A piston for the short air cylinder that pushes a lathe's gripper forward.

- Bore: 20 mm, hard-anodised, closed at the rear. Between the rod cover's nose and the bore's end are 60 mm. Two rubber pads of 3 mm, one at each end, come off that. The stroke must be at least 38 mm.
- Rod: 10 mm, with an M6 stud 8 mm long. No air may pass along the thread.
- Ring magnet for the end switches: 18 mm outside, 10 inside, 5 long.
- The rear pad is 9 mm across and is fixed to this part.
- Air at 0.5 MPa from either side, at worst 0.7, which is 220 N.
- The guide rods beside the cylinder take side loads, but metal must not touch the bore.
- 200 a year.

Of the 60 mm, the pads take 6. A piston 14 mm long leaves a stroke of 40 mm.

I turn it from 6061: light, and non-magnetic, so it does not short-circuit the magnet's field. The head is 9 mm long and 19.8 mm across. One O-ring seals both ways, in a groove with its floor at 16.5 mm that squeezes a 2 mm cord by an eighth. A second groove takes a 2.5 mm acetal ring, which keeps the head off the bore.

Behind the head a 9.8 mm boss, 5 mm long, centres the magnet. Its end face takes the rubber pad. The M6 thread enters from the front, 9.5 mm deep, and continues into the boss. That gives the stud its full length of engagement in a short piston. Being blind, the hole has no leak path.

The model, in CadQuery:

```python
"""Slide piston."""

import math
import cadquery as cq

BREAK = 0.3
PITCH = {2: 0.4, 4: 0.7, 5: 0.8, 6: 1, 8: 1.25, 10: 1.5}  # ISO metric coarse
DRILL_POINT = 140


class Groove:
    """A turned groove: diameter at its floor, where it starts along the axis, and its width."""

    def __init__(self, d, z, width):
        self.d = d
        self.z = z
        self.width = width


MAGNET_PLAY = 0.2
STROKE = 40
CYLINDER_D = 20
CYLINDER_DEPTH = 76
SLIDE_CLIP_GROOVE = Groove(25.2, 1.8, 1.3)
BUMPER_T = 3
ROD_COVER_Y = SLIDE_CLIP_GROOVE.z + SLIDE_CLIP_GROOVE.width
ROD_COVER_L = 12.9
PISTON_Y = ROD_COVER_Y + ROD_COVER_L + BUMPER_T + STROKE
PISTON_HEAD, PISTON_L, RING_MAGNET = 9, CYLINDER_DEPTH - PISTON_Y - BUMPER_T, (10, 18, 5)
PISTON_GROOVE, PISTON_WEAR_GROOVE = Groove(16.5, 1.3, 2.65), Groove(17, 5.2, 2.5)
PISTON_THREAD_D, PISTON_THREAD_DEPTH = 6, 9.5


def cut_grooves(body, grooves, surface_d):
    """Grooves cut from the outside surface of that diameter."""
    for groove in grooves:
        ring = (
            cq.Workplane("XY", origin=(0, 0, groove.z))
            .circle(surface_d / 2 + 0.1)
            .circle(groove.d / 2)
            .extrude(groove.width)
        )
        body = body.cut(ring)
    return body


def tapped_hole(d, depth):
    """A blind tapped hole going up from the origin, with a broken edge at its mouth."""
    pitch = PITCH[d]
    r, pilot = d / 2, (d - pitch) / 2
    drill_depth = depth + 1.5 * pitch + 0.2
    point = pilot / math.tan(math.radians(DRILL_POINT / 2))
    return (
        cq.Workplane("XZ")
        .polyline([
            (0, 0),
            (r + BREAK, 0),
            (r, BREAK),
            (r, depth),
            (pilot, depth),
            (pilot, drill_depth),
            (0, drill_depth + point),
        ])
        .close()
        .revolve(360, (0, 0, 0), (0, 1, 0))
    )


head = (
    cq.Workplane("XY")
    .circle((CYLINDER_D - 0.2) / 2)
    .extrude(PISTON_HEAD)
    .faces("|Z").edges().chamfer(BREAK)
)
piston = (
    head.faces(">Z").workplane(origin=(0, 0, PISTON_HEAD))
    .circle((RING_MAGNET[0] - MAGNET_PLAY) / 2)
    .extrude(PISTON_L - PISTON_HEAD)
    .faces(">Z").edges().chamfer(BREAK)
)
piston = cut_grooves(piston, [PISTON_GROOVE, PISTON_WEAR_GROOVE], CYLINDER_D)
piston = piston.cut(tapped_hole(PISTON_THREAD_D, PISTON_THREAD_DEPTH))

result = piston
```
